- Sets a spring's preload, and so the trip point of a pressure switch.
- Datum: top face of the brass spring cage, height 0.
- Cage: M3 x 0.5 thread from -3.65 to -0.4, its mouth countersunk to 3.6. There a recess 5.4 across must stop the screw at the highest setting.
- Spring seat below: bears on the screw in a flat-bottomed cup, 3.2 across, and must be free to swivel. The cup's floor travels from -5.15 to -11.35. Force up to 87 N.
- Sleeve above: plastic, bore 5.4 at the foot, 5.26 at 8.2 high. An O-ring, 3.5 x 1, carried by the screw, rubs in it as a brake.
- A plastic face at 8.5 stops the screw 0.4 after it leaves the seat.
- Turned from above with a 2 mm hexagon key, put in through an M3 threaded insert; stops see 0.4 N m.
- Dry, greased. Quantity: 20,000 a year.

No standard screw has a head this narrow with a groove in it, and the quantity pays for heading. I head it from 23MnB4 wire, roll the thread, turn the groove, then harden and zinc-plate it.

The heights fix the lengths. With the head landed at -0.4 the point must be at -11.35, which gives 10.95 mm below the head. The 2.3 mm head then meets the upper face after 0.4 mm of idle travel.

The head is 5 mm across, to run in a bore that narrows to 5.26 mm. Its groove is 3.7 mm in diameter and 1.3 mm wide, which squeezes the 1 mm cord by about 15% at its lowest place in the sleeve and 21% at its highest.

The socket is 2.05 mm across flats and 1.3 mm deep. Its corners leave 0.67 mm of steel under the groove. The end tapers to a 1.2 mm flat, so the seat can swivel on it and friction acts at a small radius.

CAD program (build123d, mm):

```python
"""Adjusting screw, point down. Height 0 is the underside of its head, not the cage's top face.

The switch's own heights, from its lower end, serve only to work out SCREW_L.
"""

from build123d import *

BREAK = 0.3  # broken edges
STUD_L = 12
HEX_H = 14.5
HEX_TOP = STUD_L + HEX_H
POCKET_Z = 14.8
POCKET_H = 1.2
BUSH_H = 2.2
FLOOR_T = 1
SPRING_FREE = 13.9
PRELOAD = 0.05
CAP_T = 0.8
CUP_H = 1.5
SCREW_D = 3
SCREW_PITCH = 0.5
SCREW_BLANK = 2.68
TIP_D, TIP_H = 1.2, 0.6  # the seat swivels on this point
SCREW_HEAD_D, SCREW_HEAD_H, KEY_AF, KEY_H = 5, 2.3, 2.05, 1.3  # takes a 2 mm key, which passes the M3 insert
GROOVE_D = 3.7
GROOVE_Z = 0.5
GROOVE_W = 1.3
SETTING = 3
IDLE = 0.4  # the screw backs this far off the seat, so the moulded stop has no part in the lowest setting
HOUSING_SHOWN = 16.5
NUT_H = 10.5
BOSS_H = 7.5
BUSH_Z = POCKET_Z + POCKET_H
SPRING_Z = BUSH_Z + BUSH_H + FLOOR_T
SPRING_FITTED = SPRING_FREE - PRELOAD - SETTING
CAP_Z = SPRING_Z + SPRING_FITTED
NUT_Z = HEX_TOP + HOUSING_SHOWN
BASE_Z = NUT_Z + NUT_H
SCREW_Z = BASE_Z - BOSS_H - SCREW_HEAD_H - IDLE - SETTING
SCREW_L = SCREW_Z - (CAP_Z + CAP_T - CUP_H)
UP = (Align.CENTER, Align.CENTER, Align.MIN)


def section(*points):
    """Half section of a round piece, from (diameter, height) points."""
    with BuildSketch(Plane.XZ) as half:
        Polygon(*[(d / 2, z) for d, z in points], align=None)
    return half.sketch


with BuildPart() as screw:
    Cylinder(SCREW_HEAD_D / 2, SCREW_HEAD_H, align=UP)
    fillet(screw.edges().sort_by(Axis.Z)[-1], BREAK)
    with BuildSketch(Plane.XY.offset(GROOVE_Z)):
        Circle(SCREW_HEAD_D)
        Circle(GROOVE_D / 2, mode=Mode.SUBTRACT)
    extrude(amount=GROOVE_W, mode=Mode.SUBTRACT)
    revolve(section((0, 0), (SCREW_BLANK, 0), (SCREW_BLANK, -SCREW_PITCH), (SCREW_D, -SCREW_PITCH),
                    (SCREW_D, TIP_H - SCREW_L), (TIP_D, -SCREW_L), (0, -SCREW_L)), Axis.Z)
    with BuildSketch(Plane.XY.offset(SCREW_HEAD_H)):
        RegularPolygon(KEY_AF / 2, 6, major_radius=False)
    extrude(amount=-KEY_H, mode=Mode.SUBTRACT)

result = screw.part
```
